A prosthetic thumb is swung by hand about an axis along the palm, and friction holds it. This piece carries that axis on the hand's nylon frame. Datum: the axis, along x; z points away from the palm.

- The spigot has a 5.93 mm journal at the rear and a 7.93 mm journal at x = 10 to 12.5. It slides in from the front.
- Between them sit a friction ring, 11 mm in diameter, from x = 0 to 1.5, and the thumb's barrel to x = 9. Springs behind press with 500 N toward +x, and the spigot returns that force.
- The thumb's root is 9 mm wide. Ahead of the barrel it passes 6.2 mm above the axis. It must stop at 30° and 145° from +y.
- The frame's outside is at z = -6.7, with a 2.5 mm wall. Two countersunk M3 x 5 screws come in at x = -9.5 and 5.
- The thumb brings up to 1.2 N m, tilting the axis.
- Sweat. 150 a year.

I make a fork: a base behind the frame's wall and two ears that stand out through it. A pull on the thumb then draws the base against the wall instead of peeling it off. The base is 30 x 17.5 x 3 mm, for bonding as well as the two screws.

The ears are 2.5 mm thick, 12.5 mm apart between centres, so 1.2 N m puts about 100 N on each. The 500 N squeeze the rear ear between ring and springs and don't bend it.

The front ear has an 8 mm bore and an outside radius of 5.5 mm, which clears the thumb's root by 0.7 mm. Lower down it widens to 17.5 mm, and its shoulders are cut so that the root's sides land flat on them at 30° and 145°. No separate stops are needed.

It is milled from 7075 and both bearings are reamed in line. Hard anodising gives the friction ring a face that wears slowly.

CAD program (CadQuery, mm):

```python
"""Thumb plate. A fork for the spigot. Its base lies inside the frame, bonded and screwed, and only the ears stand out."""

import cadquery as cq

LEAD_IN = 0.3
SWING_FROM = 30
SWING_RANGE = 115
HINGE_PLATE_W = 9  # the hinge plate is the thumb's root
EAR_T, EAR_W, FRONT_EAR_X = 2.5, 11, 10  # the front ear lies under the hinge plate
THUMB_BASE = (30, 17.5, 3)
THUMB_BASE_Z = -9.2
BASE_SCREWS = (-9.5, 5)  # M3, behind the rear ear and under the barrel
SPIGOT_D = 6
SPIGOT_HEAD_D = 8


def across(x):
    return cq.Workplane("YZ", origin=(x, 0, 0))


def rear_ear():
    foot = across(-EAR_T).center(0, THUMB_BASE_Z / 2).rect(EAR_W, -THUMB_BASE_Z).extrude(EAR_T)
    ear = across(-EAR_T).circle(EAR_W / 2).extrude(EAR_T).union(foot)
    return ear.faces(">X").workplane(origin=(0, 0, 0)).hole(SPIGOT_D, EAR_T)


def front_ear():
    """The hinge plate's sides meet its shoulders at the ends of the swing."""
    ear = (
        across(FRONT_EAR_X)
        .center(0, THUMB_BASE_Z + EAR_W)
        .rect(THUMB_BASE[1], 2 * EAR_W)
        .extrude(EAR_T)
    )
    for angle, sign in ((SWING_FROM, 1), (SWING_FROM + SWING_RANGE, -1)):
        swing = (
            across(FRONT_EAR_X)
            .center(EAR_W, sign * (EAR_W - HINGE_PLATE_W / 2))
            .rect(2 * EAR_W, 2 * EAR_W)
            .extrude(EAR_T)
            .rotate((0, 0, 0), (1, 0, 0), angle)
        )
        ear = ear.cut(swing)
    ear = ear.union(across(FRONT_EAR_X).circle(EAR_W / 2).extrude(EAR_T))
    return (
        ear.edges("|X")
        .filter(lambda e: e.Center().z < -1 and abs(e.Center().y) < EAR_W / 2)
        .fillet(1.3)
        .faces(">X")
        .workplane(origin=(0, 0, 0))
        .cskHole(SPIGOT_HEAD_D, SPIGOT_HEAD_D + 2 * LEAD_IN, 90, EAR_T)
    )


def thumb_base():
    return (
        cq.Workplane("XY", origin=(0, 0, THUMB_BASE_Z))
        .rect(THUMB_BASE[0], THUMB_BASE[1])
        .extrude(-THUMB_BASE[2])
        .edges("|Z")
        .fillet(2)
        .faces(">Z")
        .workplane(origin=(0, 0, 0))
        .pushPoints([(x, 0) for x in BASE_SCREWS])
        .hole(3)
    )


result = thumb_base().union(rear_ear()).union(front_ear())
```
